Electromagnets round a pump's shaft hold it in mid-air by pulling on a magnetic ring. A ring of sensor coils beside them reads the same surface. Design the ring for the shaft's upper end; depths are from the shoulder that it rests against.

- Shaft seat: ground to 29.04 mm, steel. The ring must never slip or loosen.
- Sensor coils: 2 to 6 mm deep. Electromagnets: 16 to 44 mm deep. Both have a bore of 40.0 mm.
- Running gap 0.4 mm all round.
- A spacing ring bears on the other end, 48 mm from the shoulder.
- The field seen by the turning ring changes thousands of times a second, and in vacuum it can hardly lose heat.
- Pull up to 75 N; speed 36,000 rpm.
- 400 a year.

A solid ring would heat up from eddy currents in the changing field, with little way to cool. I build it from 0.35 mm electrical steel sheets, M270-35A, bonded into a stack and ground.

The bore is 29.00 mm, 0.04 mm tight on the seat. Spinning opens it by at most ρv²/E × 29 = 0.006 mm at a rim speed of 74 m/s, so most of the grip stays. The shrink fit puts about 210 MPa of hoop stress into the bore, well within what this steel bears.

The outside is 39.2 mm, which gives the 0.4 mm gap. It is finished on the shaft, so that sensors and magnets see a surface true to the axis.

One 48 mm stack serves both sensor and magnets. It reaches 2 mm beyond the sensor coils and 4 mm beyond the electromagnets, so small axial movement doesn't change the area that they face. A plain tube with one outline is also all that a lamination stack allows cheaply.

The model, in CadQuery:

```python
"""Upper target. z = 0 is the end at the spacing ring; the shoulder is at z = 48."""

import cadquery as cq

CORE_BORE = 40
AIR_GAP = 0.4
TARGET_L = 48
UPPER_SEAT = 29
TARGET_D = CORE_BORE - 2 * AIR_GAP

seat = UPPER_SEAT
stock = 0

result = (
    cq.Workplane("XY")
    .circle(TARGET_D / 2 + stock)
    .circle(seat / 2 - stock)
    .extrude(TARGET_L)
)
```
